The left hand of a toy robot has two fixed fingers and turns endlessly at the wrist, by a child's hand. It is built from two halves that part along the wrist's axis; design the outer one. Distances run forward from the forearm's front face.
- Wrist: the forearm's 1.6 mm front wall has a bore of 8.6 mm. Behind it there is room 14 mm across and 4 mm deep. The forearm is closed round the finished hand, which must not pull out.
- Friction: an O-ring of 7 by 1 mm, centred in that wall and squeezed to 0.8 mm, gives about 0.02 N m.
- Inner half: two 2 mm screws come through it, 14.5 mm forward and 13.2 above the axis, and 18 forward and 13.2 below. Its seats for this half lie 2.4 mm beyond the parting plane, in sockets of 4.4 mm. The screws reach 4.6 mm past these seats.
- Quantity: 100,000 a year.

Parting the hand along its axis lets each half leave a simple mould with its share of peg, wrist disc and fingers. I use black ABS with 1.6 mm walls.

The peg is 8.4 mm across, with a groove down to 7 mm for the ring. The groove's sides lean a little for the mould. Behind the forearm's wall a flange of 11.5 mm holds the hand: it overlaps the 8.6 mm bore by 1.45 mm all round. The peg is solid, because it takes every knock on the fingers.

A disc 35 mm across covers the joint, 0.2 mm clear of the forearm. The fingers are 15 mm apart; the lower one ends 34 mm forward, the upper one 27. This half makes up 6 mm of their thickness.

Two bosses of 4.2 mm run on 2.4 mm past the parting plane into the other half's sockets, so they locate the halves before the screws go in. Their pilot holes are 6.8 mm deep, more than the screws need.

CAD program (build123d, mm):

```python
"""Left claw outer half. x runs forward from the shoulder's axis, so the forearm's front face is at x = 50; y is up, and z = 0 is the parting plane."""

from collections import namedtuple
from functools import cache
from math import radians, tan
from build123d import *

WALL = 1.6
DRAFT = 1
PIN_DRAFT = 0.6
PLAY = 0.2
LEAD_IN = 0.4
WRIST_RING = (7, 1)
Screw = namedtuple("Screw", "d length head pilot clear boss well floor")
SMALL_SCREW = Screw(2, 6, 3.8, 1.6, 2.3, 4.2, 4.3, 1.4)
NEST = 1
FOREARM = (26, 50)
WRIST_R, WRIST_END, WRIST_PEG, WRIST_FLANGE = 17.5, 59, 8.4, 11.5
WRIST_RING_X = FOREARM[1] - WALL / 2
FINGER_HALF = 6
UPPER_FINGER = [(53, 14.5), (57, 19), (71, 19), (77, 13), (72, 7.5), (53, 7.5)]
LOWER_FINGER = [(53, -14.5), (53, -7.5), (77.5, -7.5), (84, -13), (78.5, -19), (57, -19)]
KNUCKLES = [(65, 19), (70, -19)]
CLAW_SCREWS, CLAW_JOINT = [(64.5, 13.2), (68, -13.2)], 2.4


def sign(value):
    return 1 if value > 0 else -1


def outline(corners):
    """A polygon; a third number rounds that corner."""
    area = sum(a[0] * b[1] - a[1] * b[0] for a, b in zip(corners, [*corners[1:], corners[0]]))
    with BuildSketch() as sketch:
        Polygon(*[c[:2] for c in corners[:: sign(area)]], align=None)
        for x, y, r in [c for c in corners if len(c) == 3]:
            fillet(sketch.vertices().sort_by_distance((x, y, 0))[0], r)
    return sketch.sketch


def rectangle(width, height, at=(0, 0), corner=0, turn=0):
    with BuildSketch() as sketch:
        with Locations(at):
            RectangleRounded(width, height, corner, turn) if corner else Rectangle(width, height, turn)
    return sketch.sketch


def between(x0, y0, x1, y1, corner=0):
    return rectangle(abs(x1 - x0), abs(y1 - y0), ((x0 + x1) / 2, (y0 + y1) / 2), corner)


def inset(shape, by):
    with BuildSketch() as sketch:
        add(shape)
        if by:
            offset(amount=-by)
    return sketch.sketch


def drafted(shape, z0, z1, edge=0, angle=DRAFT):
    """The shape at z0, narrowing toward z1, where its edge is rounded."""
    way = Vector(0, 0, sign(z1 - z0))
    with BuildPart() as body:
        extrude(Plane.XY.offset(z0) * shape, amount=abs(z1 - z0), dir=way)
        draft(body.faces().sort_by(Axis.Z)[1:-1], Plane((0, 0, z0), z_dir=way), angle)
        if edge:
            fillet(body.faces().sort_by(Axis((0, 0, 0), way))[-1].edges(), edge)
    return body.part


def cup(shape, face, edge, wall=0, angle=DRAFT):
    """A half shell's outer body from the seam to its face; with a wall, the room inside it."""
    return drafted(inset(shape, wall), 0, face - sign(face) * wall, edge and max(edge - wall, 0.4), angle)


def rod(at, z0, z1, d):
    return Solid.make_cylinder(d / 2, abs(z1 - z0), Plane((*at, min(z0, z1))))


def post(at, root, tip, d):
    """A drafted pin, d across at its tip."""
    high = abs(tip - root)
    return Solid.make_cone(d / 2 + high * tan(radians(PIN_DRAFT)), d / 2, high, Plane((*at, root), z_dir=(0, 0, sign(tip - root))))


def rib(x0, y0, x1, y1, root, tip, angle=PIN_DRAFT):
    """A drafted rib with these corners at its tip."""
    grown = abs(tip - root) * tan(radians(angle))
    return drafted(between(min(x0, x1) - grown, min(y0, y1) - grown, max(x0, x1) + grown, max(y0, y1) + grown), root, tip, angle=angle)


def within(bound, features):
    """The features, trimmed to a body."""
    with BuildPart() as trimmed:
        add(features)
        add(bound, mode=Mode.INTERSECT)
    return trimmed.part


def well(at, face, joint, screw, nest=True):
    """What is cored out for a screw that goes in from face."""
    way = sign(joint - face)
    holes = [post(at, face - way * 2, joint - way * screw.floor, screw.well), rod(at, joint - way * 2, joint + way * 0.5, screw.clear)]
    return holes + [rod(at, joint, joint + way * 2 * NEST, screw.boss + PLAY), lead_in(at, joint + way * NEST, -way, screw.boss + PLAY)] * nest


def boss(at, root, tip, screw):
    return post(at, root, tip, screw.boss)


def pilot(at, mouth, bottom, screw):
    return post(at, mouth, bottom, screw.pilot - 2 * abs(bottom - mouth) * tan(radians(PIN_DRAFT)))


def lead_in(at, mouth, way, d, depth=LEAD_IN):
    """The chamfer of a hole that runs from mouth along way."""
    return Solid.make_cone(d / 2 + depth, d / 2, depth, Plane((*at, mouth), z_dir=(0, 0, way)))


def ring_groove(ring, journal_r, at):
    """Corners (r, along the axis) of an O-ring's groove in a journal; its sides lean for the mould."""
    root, half = ring[0] / 2, 0.62 * ring[1]
    return [(journal_r, at - half - 0.06), (root, at - half), (root, at + half), (journal_r, at + half + 0.06)]


@cache
def claw_body(wall=0):
    """Half of the wrist disc with its flanged peg, and of the two fingers."""
    back, peg = FOREARM[1] + PLAY, WRIST_PEG / 2
    flange = FOREARM[1] - WALL - 0.3
    if wall:
        profile = [(back + wall, 0), (back + wall + 1.1, WRIST_R - wall), (WRIST_END - wall - 0.9, WRIST_R - wall - 0.6, 3), (WRIST_END - wall, 0)]
    else:
        profile = [(flange - 2, 0), (flange - 2, 1.2), (flange - 1.7, WRIST_FLANGE / 2), (flange - 0.15, WRIST_FLANGE / 2), (flange, peg)]
        profile += [corner[::-1] for corner in ring_groove(WRIST_RING, peg, WRIST_RING_X)]
        profile += [(back, peg), (back + 1, WRIST_R, 0.8), (WRIST_END - 1, WRIST_R - 0.6, 4.6), (WRIST_END, 0)]
    with BuildPart() as body:
        revolve(outline(profile), Axis.X, 180)
        add([cup(outline(finger), FINGER_HALF, 0.6 * (not wall), wall) for finger in (UPPER_FINGER, LOWER_FINGER)])
    return body.part


@cache
def claw_half(screwed):
    """screwed: the half on the inner side, which has the wells."""
    with BuildPart() as half:
        add(claw_body())
        add([rib(x - 0.4, y - 0.45 * sign(y), x + 0.4, y + sign(y), FINGER_HALF + 1, -0.5) for x, y in KNUCKLES], mode=Mode.SUBTRACT)
        add(claw_body(WALL), mode=Mode.SUBTRACT)
        if screwed:
            add(within(claw_body(WALL / 2), [post(at, FINGER_HALF, CLAW_JOINT - NEST, 9.2) for at in CLAW_SCREWS]))
            add([hole for at in CLAW_SCREWS for hole in well(at, FINGER_HALF, CLAW_JOINT, SMALL_SCREW)], mode=Mode.SUBTRACT)
        else:
            add([boss(at, FINGER_HALF - 1, -CLAW_JOINT, SMALL_SCREW) for at in CLAW_SCREWS])
            add([pilot(at, -CLAW_JOINT, FINGER_HALF - WALL, SMALL_SCREW) for at in CLAW_SCREWS], mode=Mode.SUBTRACT)
    return half.part


part = claw_half(False)

with BuildPart() as other:
    add(part)
    mirror(about=Plane.XY, mode=Mode.REPLACE)

result = other.part
```
